- Drives one pipetting channel along a fixed rack. Positions are from the rack's mid-plane and the motor shaft's axis.
- Rack: stainless, module 0.8, 20°, 6 mm wide, pitch line 6.8 mm from the axis.
- Motor shaft: 3 mm, with a flat 0.3 mm deep. It comes from one side and ends 7 mm past the mid-plane.
- The motor's plate lies 7 mm from the mid-plane on the motor's side.
- The pinion turns in a window 19 mm wide, centred on the axis. The window ends 8 mm past the mid-plane on the shaft's free side.
- Load: 45 N at the rack at most, both ways, at up to 300 mm/s.
- Must come off the shaft for service.
- 240 a year.

A pitch radius of 6.8 mm at module 0.8 means 17 teeth. The tip circle is then 15.2 mm, which clears the 19 mm window. I make the teeth 6 mm wide to use the whole rack. At 45 N the root stress is about 45 / (6 x 0.8 x 0.3) = 31 MPa, easy for free-cutting brass, which hobs cleanly and runs well on stainless steel.

The shaft has to pass on 45 x 6.8 = 306 N mm and the pinion has to come off, so I use an M2.5 set screw on the flat. It needs a hub, and I put that on the free side, where it cannot rub on the motor's plate. There a hub 4 mm long ends level with the shaft and 1 mm short of the window's edge. At 9 mm across, it buries a 3 mm long screw completely. The bore is 3.02 mm, a close slip fit, so that the screw pushes the pinion little off centre.

The model, in CadQuery:

```python
"""Y pinion."""

import math
import cadquery as cq

SLIP = 0.02

Y_MODULE = 0.8
Y_TEETH = 17
RACK_WIDTH = 6
Y_SHAFT = 3
Y_HUB = (9, 4)  # diameter, length
Y_SET_SCREW = (2.5, 5)  # diameter, z


def teeth(module, count, width, backlash):
    """An involute spur gear about z, 20 degrees, with a tooth on +x."""
    pitch, pressure = module * count / 2, math.radians(20)
    base, tip, root = pitch * math.cos(pressure), pitch + module, pitch - 1.25 * module

    def involute(angle):
        return math.tan(angle) - angle

    def half(r):
        return (math.pi * module / 2 - backlash) / (2 * pitch) + involute(pressure) - involute(math.acos(min(1, base / r)))

    def at(r, angle):
        return r * math.cos(angle), r * math.sin(angle)

    middle = pitch + module / 4
    profile = cq.Workplane("XY", origin=(0, 0, -width / 2)).moveTo(*at(root, -half(root)))
    for k in range(count):
        a = 2 * math.pi * k / count
        if k:
            profile = profile.lineTo(*at(root, a - half(root)))
        profile = (
            profile.lineTo(*at(base, a - half(base)))
            .threePointArc(at(middle, a - half(middle)), at(tip, a - half(tip)))
            .lineTo(*at(tip, a + half(tip)))
            .threePointArc(at(middle, a + half(middle)), at(base, a + half(base)))
            .lineTo(*at(root, a + half(root)))
        )
    return profile.close().extrude(width)


def make_y_pinion():
    hub_d, hub_length = Y_HUB
    screw_d, screw_z = Y_SET_SCREW
    hub = cq.Workplane("XY", origin=(0, 0, RACK_WIDTH / 2)).circle(hub_d / 2).extrude(hub_length)
    bore = (
        cq.Workplane("XY", origin=(0, 0, -RACK_WIDTH / 2))
        .circle((Y_SHAFT + SLIP) / 2)
        .extrude(RACK_WIDTH + hub_length)
    )
    screw_hole = cq.Workplane("YZ", origin=(0, 0, screw_z)).circle(screw_d / 2).extrude(hub_d)
    return teeth(Y_MODULE, Y_TEETH, RACK_WIDTH, 0.08 * Y_MODULE).union(hub).cut(bore).cut(screw_hole)


result = make_y_pinion()
```
